- Forms the bed under a drum saddle, at the top of a carrier's welded frame.
- Datum: the saddle's middle; x across the vehicle, y toward its end.
- Load: 15 t through the saddle's foot.
- Saddle: eight M20 screws at x ±745 and ±900, y ±90; two 20 mm dowels at (-700, 135) and (700, -135). They reach 19 mm below the 6 mm deck sheet.
- Side flanges begin at x ±1,036; a spine flange ends at y -240. A cross wall stands below, from y 170 to 185; the frame's spine, a 15 mm wall along x 0, runs up to it. Both carry the bed.
- Hand slots in the deck sheet, 24 × 90, are centred at x ±1,005, y 0; fingers need room under them.
- Two slewing bearings lie below, centred at x ±570, y -350. Their M16 screws, 16 on a 490 circle, must be reached from above with the saddle off.
- 40 needed a year.

A flat plate of 2,072 × 440 fills the gap between the side flanges. It starts at the spine flange's end and reaches 15 past the cross wall, which leaves a ledge for its weld.

Thickness follows from the screws: 20 mm of S355 gives an M20 nearly one diameter of thread, so no nuts are needed where no hand can reach.

Laser cutting makes the outline and the holes. The saddle's threads and dowel seats are finished after welding, when the plate has stopped moving.

Five screws of each slewing bearing lie under this plate. Ten 28 mm holes stand over them and pass a 24 mm screw head.

At both ends a notch 56 deep and 130 wide opens the space under the hand slots.

The model, in build123d:

```python
"""Beam flange. A saddle's bed, on the spine and the panel bulkhead, between the side flanges; the origin is under the saddle's middle"""

import math
from build123d import *

HALF_W = 1150
SKIN_T = 4
HEAVY_T = 20
SKIN_IN = HALF_W - SKIN_T
UNIT_X, UNIT_Y = 570, 1650  # the slewing bearings' axes, from the vehicle's middle
ACCESS_D = 28
SIDE_FLANGE_W = 110
FLANGE_IN = SKIN_IN - SIDE_FLANGE_W
BEAM_FLANGE = (1760, 2200)
HAND_SLOT = (90, 24)
END_SLOT_X = 1005
SADDLE_Y = 2000
SADDLE_BOLTS = [(x, y) for x in (-900, -745, 745, 900) for y in (-90, 90)]
SADDLE_DOWELS = [(-700, 135), (700, -135)]
RING_CIRCLES = (405, 490)
RING_SCREWS = 16


def both(value):
    return (-value, value)


def circle_of(diameter, count, start=0.0, about=(0, 0)):
    turns = [math.radians(start + 360 * k / count) for k in range(count)]
    return [(about[0] + diameter / 2 * math.cos(a), about[1] + diameter / 2 * math.sin(a)) for a in turns]


def shifted(spots, x, y):
    return [(u + x, v + y) for u, v in spots]


def span(x0, y0, x1, y1, mode=Mode.ADD):
    """A rectangle of the open sketch, from corner to corner."""
    with Locations(((x0 + x1) / 2, (y0 + y1) / 2)):
        Rectangle(abs(x1 - x0), abs(y1 - y0), mode=mode)


def holes(spots, diameter):
    """Round holes in the open sketch."""
    with Locations(*spots):
        Circle(diameter / 2, mode=Mode.SUBTRACT)


RING_SPOTS = [circle_of(RING_CIRCLES[0], RING_SCREWS, 180 / RING_SCREWS), circle_of(RING_CIRCLES[1], RING_SCREWS)]
RING_ACCESS = [(middle + x, UNIT_Y + y) for middle in both(UNIT_X) for x, y in RING_SPOTS[1] if UNIT_Y + y > BEAM_FLANGE[0]]  # holes that a saddle covers

with BuildPart() as flange:
    with BuildSketch():
        span(-FLANGE_IN, BEAM_FLANGE[0] - SADDLE_Y, FLANGE_IN, BEAM_FLANGE[1] - SADDLE_Y)
        with Locations(*[(x, 0) for x in both(FLANGE_IN)]):
            RectangleRounded(2 * (FLANGE_IN - END_SLOT_X) + 50, HAND_SLOT[0] + 40, 12, mode=Mode.SUBTRACT)
        holes(SADDLE_BOLTS, 20)
        holes(SADDLE_DOWELS, 20)
        holes(shifted(RING_ACCESS, 0, -SADDLE_Y), ACCESS_D)
    extrude(amount=HEAVY_T)

result = flange.part
```
